Between the moving stem of a vacuum interrupter and the flexible link under it, a joint is needed that passes 1,250 A and can be made from below, inside an epoxy pole that is open only below and has no forced cooling. Taking the link's top as zero, the stem ends in a 1:5 cone, 21.35 mm in diameter at 2 mm up and 24.95 mm at 20 mm, with two 6 mm keyways along it; the link is 46 mm wide, flat from 18 mm ahead of the stem's axis to 20 mm behind, and has a 13 mm hole. An M12 stud, tightened to 35 N m, draws the stem down toward the link, and in closing pushes both up with 3,100 N. The joint rises 10 mm with the stem, under a ceiling 35 mm up and before a wall 23 mm behind the axis; 4,500 a year.

The stud can only pull along the axis, so I let a cone turn that pull into grip all round the stem. The clamp is a copper ring, turned and bored to the stem's 1:5 taper, and silver plated. It needs no slit and no screw of its own.

The stud pulls with about 35 / (0.2 x 0.012) = 14.6 kN. The cones meet over 18 mm of length, which leaves about 1,100 mm² beside the keyways, or 1.1 A/mm². The foot has about 880 mm² on the flat of the link, or 1.4 A/mm².

The ring is 20 mm high, and the stem ends 2 mm above its foot. Without that gap the stem could land on the link before the cone is tight. The closing push also drives the ring further onto the cone.

At 42 mm outside it clears the wall behind by about 2 mm, and at the top of its stroke the ceiling by 5 mm.

CAD program (CadQuery, mm):

```python
"""Stem clamp. Its conical bore grips 1100 mm2 of the stem, and its foot lies on the flexible link, whose top is at z = 308 here."""

import cadquery as cq

RUN = 0.05
CONDUCTOR_D = 25
STEM_FOOT = 310
STEM_CONE = 18
STEM_TAPER = 1 / 5
CLAMP_D = 42
LINK_SEAT = 308


def stem_cone(low):
    """Two corners (r, z) of the cone on the moving stem's foot: at a height, and where it ends."""
    r, high = (CONDUCTOR_D - RUN) / 2, STEM_FOOT + STEM_CONE
    return (r - STEM_TAPER * (high - low) / 2, low), (r, high)


throat, mouth = stem_cone(LINK_SEAT + 0.5)
clamp = (
    cq.Workplane("XZ")
    .polyline([
        (throat[0], LINK_SEAT),
        throat,
        mouth,
        (CLAMP_D / 2, STEM_FOOT + STEM_CONE),
        (CLAMP_D / 2, LINK_SEAT),
    ])
    .close()
    .revolve(360, (0, 0), (0, 1))
    .faces(">Z").edges(cq.selectors.RadiusNthSelector(-1)).fillet(4)
    .faces("<Z").edges(cq.selectors.RadiusNthSelector(-1)).fillet(1)
)

result = clamp
```
